A thruster's propeller is driven through a sealed cup by magnets. This part, running in the water, joins the outer magnet to the propeller. Datum: the cup's end face, outward positive.

- Cup: 21 mm diameter, ending at 0.
- Magnet: ring 28 mm outside, 24 inside, from -17 to -3, followed by a 2 mm closing rim to -19.
- A fixed shroud of 32 mm bore surrounds it up to 0.5.
- Two bushes: 7.06 mm bodies, 8 mm long, pressed in from both ends; flanges 14 x 1.5 mm, their inner faces at 1.6 and 22.
- Propeller: seat at 4.5, hub 12 mm long, bore 10.2 mm with flats 9 mm apart, then an M10 x 1 nut 5 mm high.
- Torque 0.11 N m, thrust 15 N either way, 5,700 rpm.
- Sea water with grit must not settle round the magnet.
- 300 a year.

Between the magnet and the shroud there are only 2 mm, so the housing has to be thin, stiff and proof against sea water. Stainless 316 allows a wall of 0.95 mm round a 28.1 mm magnet seat, and leaves 1 mm of running clearance. The magnet turns with the rotor, so the metal causes no eddy-current drag.

I turn it from bar, with the magnet seat and the 7 mm bush bore on one axis. The bore runs the length of a 10 mm hub. Two flats, 8.8 mm apart, drive the propeller, and the last 7 mm carry the M10 x 1 thread. The hub wall is only 0.9 mm at the flats, but 0.11 N m loads it with little more than 1 MPa in shear.

Behind the magnet the bore steps down to 23 mm, with room for the bush flange. Three 2.5 mm holes lead out of that space and throw water and grit outwards as the rotor spins. A 4 mm chamfer eases the flow towards the propeller.

The model, in CadQuery:

```python
"""Rotor. The wet half of the coupling: the outer magnet's housing and the propeller's hub. The cup's end face lies at z = 39.5; z points outward."""

import cadquery as cq

FLANGE_ANGLES = (30, 150, 270)
OUTER_MAGNET = (24, 28)
MAGNET_AT = 22.5
MAGNET_L = 14
CUP_END = 39.5
PROP_AT = 44
PROP_HUB_L = 12
PROP_THREAD = 10
PROP_FLATS = 8.8
BUSH_D = 7
BUSH_FLANGE = (14, 1.5)
ROTOR_D = 30
ROTOR_AT = 20.5
FLUSH_HOLE = (2.5, 38.4)
END_PLAY = 0.1
ROTOR_FLOOR, ROTOR_END = CUP_END + END_PLAY + BUSH_FLANGE[1], PROP_AT + PROP_HUB_L + 5.5

seat = MAGNET_AT + MAGNET_L
pocket_r = (OUTER_MAGNET[1] + 0.1) / 2
rotor = (
    cq.Workplane("XZ")
    .polyline([
        (pocket_r, ROTOR_AT + 0.3), (pocket_r + 0.3, ROTOR_AT),
        (ROTOR_D / 2 - 0.2, ROTOR_AT), (ROTOR_D / 2, ROTOR_AT + 0.2),
        (ROTOR_D / 2, PROP_AT - 4), (ROTOR_D / 2 - 4, PROP_AT),
        (PROP_THREAD / 2, PROP_AT),
        (PROP_THREAD / 2, ROTOR_END - 0.5), (PROP_THREAD / 2 - 0.5, ROTOR_END),
        (BUSH_D / 2, ROTOR_END), (BUSH_D / 2, ROTOR_FLOOR),
        (23 / 2, ROTOR_FLOOR), (23 / 2, seat), (pocket_r, seat),
    ])
    .close()
    .revolve(360, (0, 0), (0, 1))
)

flats = (
    cq.Workplane("XY", origin=(0, 0, PROP_AT))
    .rarray(PROP_FLATS + 2, 1, 2, 1)
    .rect(2, PROP_THREAD)
    .extrude(20)
)
rotor = rotor.cut(flats)

flush_hole = (
    cq.Workplane("YZ", origin=(ROTOR_D / 2, 0, FLUSH_HOLE[1]))
    .circle(FLUSH_HOLE[0] / 2)
    .extrude(-5)
)
for a in FLANGE_ANGLES:  # they pump water and grit out of the magnets' gap
    rotor = rotor.cut(flush_hole.rotate((0, 0, 0), (0, 0, 1), a))

result = rotor
```
